When a dry vacuum pump stops, this moving part of its inlet valve must shut the line above it; while the pump runs it must hang open with no opening pressure at all. Taking the seat's lip as zero and measuring down, the lip is a PTFE ring 86 mm inside and 90 mm outside, the surrounding room is 122 mm in bore, and a PTFE guide with a 10 mm bore runs from 36.5 to 76.7 mm, its top face serving as the rest for the open position, 20 mm down. Less than 2 mbar of back flow must lift it; shut, it holds 1 bar from below, in solvent vapour, directly above the rotors, where nothing may come loose. The yearly need is 50.

Light weight and one-piece form decide this part. PEEK resists the solvents and weighs about a sixth of steel. The whole part is 64 g, or 0.63 N, over a 96 mm face, so 0.9 mbar lifts it.

Disc, collar and stem are turned from one rod, so no nut or pin can drop into the rotors. The 96 mm rim overlaps the lip by 3 mm and leaves a 13 mm ring for the gas. The disc is 4 mm thick at the rim and 9 mm at the hub. Even a plain 4 mm plate would see only about 16 MPa under 1 bar.

The 16 mm collar ends 16.5 mm below the face and lands on the guide after 20 mm of travel. The 9.6 mm stem leaves room for the guide to swell when warm. It ends 72.5 mm down, so it stays guided when shut. The seat face is cut last.

The model, in CadQuery:

```python
"""Check disc. The seat face is z = 0; the collar on the stem rests on the bush."""

import math

import cadquery as cq

LEAD_IN = 1
AXIS_Z = 339
PAD_Z = 180  # from the pump's axis up to the casing's top face, on which the inlet valve stands
CARRIER_T = 28
CARRIER_Z = AXIS_Z + PAD_Z
CHECK_Z = CARRIER_Z + CARRIER_T
CHECK_SEAT_Z = 46
SOFT_SEAT_LIP = (2, 1.5)
DISC_D, DISC_RIM_T, DISC_HUB_T = 96, 4, 9
DISC_COLLAR_D, DISC_STEM_D, DISC_LIFT = 16, 9.6, 20  # the stem has room for the warm bush
CARRIER_SPIGOT = 3
GUIDE_HEAD_T = 5
GUIDE_Z, DISC_Z = CHECK_Z + CARRIER_SPIGOT, CHECK_Z + CHECK_SEAT_Z - SOFT_SEAT_LIP[1] - DISC_LIFT

rim, collar, stem = (d / 2 for d in (DISC_D, DISC_COLLAR_D, DISC_STEM_D))
stop, end = GUIDE_Z + GUIDE_HEAD_T - DISC_Z, CARRIER_Z - DISC_LIFT - DISC_Z

# the 2 mm fillet between hub and collar starts and ends this far from their corner
slope = math.atan2(DISC_HUB_T - DISC_RIM_T, rim - collar)
setback = 2 * math.tan((math.pi / 2 - slope) / 2)

poppet = (
    cq.Workplane("XZ")
    .moveTo(0, 0)
    .lineTo(rim, 0)
    .lineTo(rim, -DISC_RIM_T)
    .lineTo(collar + setback * math.cos(slope), -DISC_HUB_T + setback * math.sin(slope))
    .tangentArcPoint((collar, -DISC_HUB_T - setback), relative=False)
    .lineTo(collar, stop)
    .lineTo(stem, stop)
    .lineTo(stem, end + LEAD_IN)
    .lineTo(stem - LEAD_IN, end)
    .lineTo(0, end)
    .close()
    .revolve(360, (0, 0), (0, 1))
)

result = poppet
```
